We need an owl's face for the head of a classroom robot. It mounts flat on the front of an ultrasonic module, which plugs into a board below and gets pushed about by children.

From the centre of the module's front face, x across and z up, in mm:

- module 46 × 21, with holes for M2 screws at x ±21, z ±8.5;
- two transducers, 16 in diameter and 12 long, at x ±13, z 0.9, which must look out freely;
- a crystal can with round ends, 10.2 × 3.7 and 3.3 high, at x 0, z 7.3;
- four solder joints at 2.54 pitch, centred at x 0, z −8.7;
- the board below has its top at z −19.5;
- nothing above z 35, the tray limit.

Indoor use. 2,000 a year.

The transducers make the owl's eyes, so the part need only be a flat outline round them. Acrylic 1.5 mm thick, cut by laser, gives the curved cheeks and ears with no tool.

The face is about 62 wide and its ears reach z 15.5. Each eye opening is 16.7 across, 0.35 clear all round. A slot clears the crystal by the same amount, and a second slot clears the solder joints, so the sheet lies flat on the module. Four 2.2 mm holes take the M2 screws.

A 13 mm wide neck runs down to z −19.5, where its 8.5 mm foot stands on the board. A push down on the head then goes into the board through the neck as well as through the module's pins.

The narrowest web, between the crystal slot and an eye, is 1.1 mm. It is the likeliest place to crack; the four screws round it hold the sheet against the module.

CAD program (build123d, mm):

```python
"""Owl mask, drawn flat: y here is the brief's z, and z runs forward from the module's front face."""

from build123d import *

PCB = 1.6
M2_CLEAR = 2.2
PITCH = 2.54  # pin headers
SERVO_UP = 6.8
EAR_T = 2.5
COLLAR_H = 4
SPLINE_H = 3
SPLINE_TOP = SERVO_UP + COLLAR_H + SPLINE_H
HORN_FACE = SPLINE_TOP + 1.2
LEG_TOP = 37
HIP_EAR_Z = LEG_TOP + HORN_FACE
SPACER_H = 1.5
DECK_Z = HIP_EAR_Z - EAR_T - SPACER_H
BODY_H = 45.5
SHOULDER_Z = DECK_Z + BODY_H
SHOULDER_TOP = SHOULDER_Z + PCB
SONAR_Z = 114.6
SONAR_SCREWS = [(x, z) for x in (-21, 21) for z in (-8.5, 8.5)]
CAN_D = 16
CAN_X = 13
CAN_Z = 0.9
CRYSTAL_W = 10.2
CRYSTAL_H = 3.7
CRYSTAL_Z = 7.3
SONAR_PIN_Z = -8.7
MASK_T, MASK_PLAY = 1.5, 0.35
NECK_W, NECK_FOOT_W, NECK_FOOT_H, CHIN_X, CHIN_Z = 13, 8.5, 1, 18, -13.4
OWL_CHEEK = [(27.3, -9.8), (31.2, -1), (29.7, 6), (25.4, 11.4)]
OWL_EAR = [(27.3, 13.3), (26.7, 15), (21, 15.4), (15.7, 13.7)]
OWL_CROWN = 14.8

neck_end = SHOULDER_TOP - SONAR_Z
step = neck_end + NECK_FOOT_H
with BuildPart() as mask:
    with BuildSketch():
        with BuildLine():
            Polyline((0, neck_end), (NECK_FOOT_W / 2, neck_end), (NECK_FOOT_W / 2, step), (NECK_W / 2, step), (NECK_W / 2, CHIN_Z), (CHIN_X, CHIN_Z))
            ThreePointArc((CHIN_X, CHIN_Z), *OWL_CHEEK[:2])
            ThreePointArc(*OWL_CHEEK[1:])
            ThreePointArc(OWL_CHEEK[-1], *OWL_EAR[:2])
            ThreePointArc(*OWL_EAR[1:])
            mirror(about=Plane.YZ)
            ThreePointArc(OWL_EAR[-1], (0, OWL_CROWN), (-OWL_EAR[-1][0], OWL_EAR[-1][1]))
        make_face()
        with Locations((-CAN_X, CAN_Z), (CAN_X, CAN_Z)):
            Circle(CAN_D / 2 + MASK_PLAY, mode=Mode.SUBTRACT)
        with Locations(*SONAR_SCREWS):
            Circle(M2_CLEAR / 2, mode=Mode.SUBTRACT)
        with Locations((0, CRYSTAL_Z)):
            SlotOverall(CRYSTAL_W + 2 * MASK_PLAY, CRYSTAL_H + 2 * MASK_PLAY, mode=Mode.SUBTRACT)
        with Locations((0, SONAR_PIN_Z)):  # clears the header's solder joints
            SlotCenterToCenter(3 * PITCH, PITCH, mode=Mode.SUBTRACT)
    extrude(amount=MASK_T)

result = mask.part
```
